Fourteen steel rollers, 10 mm in diameter and 11 mm long with corners rounded 0.5 mm, circle a crankshaft on a 53.98 mm pitch circle, and this part keeps them evenly spaced. With the shaft out it must also stop them falling inward, letting none hang more than 0.8 mm low when the axis is level. Heights are from the mid-plane of the rollers: the outer ring has a 64 mm raceway between ribs of 60.4 mm bore that start 5.52 mm either side, and its faces are at 8.5 mm. The part enters through a rib bore, and the rollers follow from the inside. Later a shaft ring with a 48.2 mm rib enters from either face. Nothing may touch the rings or stand beyond their faces. It turns at up to 3,260 rpm in splashed oil at 100 °C, and carries no bearing load. Any mould slides at this works draw only along two axes at right angles. Yearly need: 200,000.

With no bearing load to carry, the cage can be light and springy: PA6-GF30, injection-moulded in one piece. Its life in oil at 100 °C is still to be tested.

Two side rings, 2 mm thick, are joined by 14 bars. At 57.6 mm outside and 51.3 to 51.6 mm in the bore, the cage clears the outer ribs by 1.4 mm and the shaft ring's rib by 1.5 mm or more. It is 15.2 mm wide, so it lies 0.9 mm inside the faces.

The pockets give a roller 0.2 mm of play. Over the middle 4 mm each flank is hollowed to the roller and ends in a lip at the bore. The lips are 9.55 mm apart: a roller snaps outward past them and cannot fall back. I estimate 0.7 mm of sag as moulded.

The pockets open outward by 7° a side, and the raceway holds the rollers there. Since slides draw along two axes only, twelve of the pockets also need blades in the mould, which is still to be proved. Pocket corners are rounded 0.7 mm, because the bars bend at each snap.

The model, in CadQuery:

```python
"""Cage. Two like side rings, and a bar between each two rollers."""

import cadquery as cq
from math import cos, radians, sin, sqrt, tan

ROLLERS = 14
ROLLER_D = 10
ROLLER_L = 11
CAGE_OUTSIDE, CAGE_BORE, CAGE_CORNER = 57.6, 51.6, 0.3  # both side rings, so that a rib fits from either face
SIDE_RING = 2  # thickness of both side rings
POCKET_L, POCKET_CORNER = ROLLER_L + 0.2, 0.7
WINDOW = ROLLER_D + 0.2  # at the bore: a roller passes freely beside the stiff side rings
SEAT_D, SEAT_CIRCLE = ROLLER_D + 0.2, 54.1
LIP_L, LIP_RAMP = 4, 15  # length of a lip, and degrees at which it runs out toward the side rings
END_DRAFT, BORE_DRAFT = 1, 0.6  # degrees, on the ends of a pocket and in the bore
FLANK_DRAFT = 7
CAGE_W = POCKET_L + 2 * SIDE_RING
CAGE_LEAST_BORE = CAGE_BORE - 2 * CAGE_W * tan(radians(BORE_DRAFT))
SPACING = 360 / ROLLERS
ROLLER_ANGLES = [90 + k * SPACING for k in range(ROLLERS)]


def pocket():
    """The room for one roller, on +X: a window with round corners, narrowed at its middle to a hollow seat."""
    flank, depth = radians(FLANK_DRAFT), ROLLER_D / 2
    inside = sqrt(CAGE_LEAST_BORE ** 2 - WINDOW ** 2) / 2
    flare = (POCKET_L - LIP_L / 2) * tan(radians(LIP_RAMP))
    room = (
        cq.Workplane("YZ", origin=(inside, 0, 0))
        .rect(WINDOW, POCKET_L)
        .workplane(offset=depth)
        .rect(WINDOW + 2 * depth * tan(flank), POCKET_L + 2 * depth * tan(radians(END_DRAFT)))
        .loft(ruled=True)
        .edges(">>X[1]")
        .fillet(POCKET_CORNER)
    )
    seats = []
    for z, wider in (-POCKET_L, flare), (-LIP_L / 2, 0), (LIP_L / 2, 0), (POCKET_L, flare):
        r = SEAT_D / 2 + wider
        x, y = -r * sin(flank), r * cos(flank)
        outer_x, outer_y = x + depth * cos(flank), y + depth * sin(flank)
        seats.append(
            cq.Workplane("XY", origin=(SEAT_CIRCLE / 2, 0, z))
            .moveTo(x, y)
            .threePointArc((-r, 0), (x, -y))
            .lineTo(outer_x, -outer_y)
            .lineTo(outer_x, outer_y)
            .close()
            .val()
        )
    return room.intersect(cq.Workplane(obj=cq.Solid.makeLoft(seats, True)))


out, bore, end, room = CAGE_OUTSIDE / 2, CAGE_BORE / 2, CAGE_W / 2, pocket()
section = (
    cq.Sketch()
    .polygon([
        (CAGE_LEAST_BORE / 2, -end), (out, -end), (out, end), (bore, end), (CAGE_LEAST_BORE / 2, -end),
    ])
    .vertices("not <X")
    .fillet(CAGE_CORNER)
    .reset()
)
cage = cq.Workplane("XZ").placeSketch(section).revolve(360, (0, 0, 0), (0, 1, 0))
for angle in ROLLER_ANGLES:
    cage = cage.cut(room.rotate((0, 0, 0), (0, 0, 1), angle))

result = cage
```
